Under a capsule's base, a 5 mm thick latch swings through 52° in a radial plane and needs a pivot and end stops. With radii from the capsule's axis and depths below the flat base, the pivot pin (3.94 mm, 25.1 mm under its head) lies at radius 128 mm and 16 mm deep, and the latch has an arc slot for a 3 mm stop pin, 12 mm from the pivot toward the axis and 15° below level, and outside radius 103 mm rises at most 12.9 mm above the pivot; the base, 5 mm thick, has two 4.5 mm holes at radius 108 mm, 7.5 mm either side of the latch, and ends at radius 123 mm, where other fixed parts carry its underside on flush. The latch pushes the pivot up with about 830 N, a turning ring fills the space inside radius 98 mm and a sliding rod the space outside 134 mm, and six pieces are needed a year.

The 830 N presses upward, so the block bears on the base and its screws mainly hold it in place. Aluminium 6061 is ample: over two 9.8 mm cheeks the pin's pressure is about 11 MPa.

The block is 30 mm long, from radius 103 to 133 mm. That leaves 5 mm to the ring and 1 mm to the rod. It is 25 mm wide to suit the pin and 24 mm high.

A 5.4 mm slot, milled from below and open at both ends, gives the latch 0.2 mm a side and leaves a 3 mm roof, 13 mm above the pivot. Pivot and stop holes are made through both cheeks together, so they line up. The stop hole is 2.98 mm, so the 3 mm pin presses in. Two M4 threads, 9 mm deep, come down from the top into the middle of the cheeks.

The part in build123d (millimetres):

```python
"""Clevis. Its origin lies on the base's underside, straight above the pivot, 128 mm from the capsule's axis; x points outward and z up."""

import math
from build123d import *

PITCH = {2.5: 0.45, 3: 0.5, 4: 0.7, 5: 0.8, 6: 1, 8: 1.25, 10: 1.5}
DRILL_POINT = 0.3  # times d
AFT_Z = 120
LATCH_R = 128
LATCH_Z = 104
LATCH_T = 5
LATCH_ROOF = 13
STOP_PIN = 3
STOP_AT = (12, 195)
CLEVIS_IN, CLEVIS_OUT, CLEVIS_H, CLEVIS_SCREW_R, CLEVIS_SCREW_Y = 103, 133, 24, 108, 7.5
CHEEKS_W = 25
PIN_D = 4
DOWN = (Align.CENTER, Align.CENTER, Align.MAX)


def polar(radius, angle):
    return radius * math.cos(math.radians(angle)), radius * math.sin(math.radians(angle))


def pair(half):
    return -half, half


def drilled(d, depth):
    """A hole down from the current places, with the drill's point."""
    Cylinder(d / 2, depth, align=DOWN, mode=Mode.SUBTRACT)
    with Locations((0, 0, -depth)):
        Cone(0, d / 2, DRILL_POINT * d, align=DOWN, mode=Mode.SUBTRACT)


def tap_drill_depth(d, depth):
    return depth + 3 * PITCH[d]


def tapped(d, depth):
    drilled(d - PITCH[d], tap_drill_depth(d, depth))
    Cylinder(d / 2, depth, align=DOWN, mode=Mode.SUBTRACT)


def through(places, d, depth):
    with Locations(*places):
        Cylinder(d / 2, depth, align=DOWN, mode=Mode.SUBTRACT)


CLEVIS_SLOT, CLEVIS_THREAD = LATCH_T + 0.4, 9
CLEVIS_ROOF = AFT_Z - LATCH_Z - LATCH_ROOF
CLEVIS_STOP = Pos(0, -CHEEKS_W / 2, LATCH_Z - AFT_Z) * Rot(90, 0, 0) * Pos(*polar(*STOP_AT))
CLEVIS_HOLES = [(CLEVIS_SCREW_R - LATCH_R, y) for y in pair(CLEVIS_SCREW_Y)]

with BuildPart() as clevis:
    with Locations((CLEVIS_IN - LATCH_R, 0, 0)):
        Box(CLEVIS_OUT - CLEVIS_IN, CHEEKS_W, CLEVIS_H, align=(Align.MIN, Align.CENTER, Align.MAX))
    with Locations((0, 0, -CLEVIS_ROOF)):
        Box(2 * CHEEKS_W, CLEVIS_SLOT, CLEVIS_H, align=DOWN, mode=Mode.SUBTRACT)
    through([Pos(0, -CHEEKS_W / 2, LATCH_Z - AFT_Z) * Rot(90, 0, 0)], PIN_D, CHEEKS_W)
    through([CLEVIS_STOP], STOP_PIN - 0.02, CHEEKS_W)
    with Locations(*CLEVIS_HOLES):
        tapped(4, CLEVIS_THREAD)

result = clevis.part
```
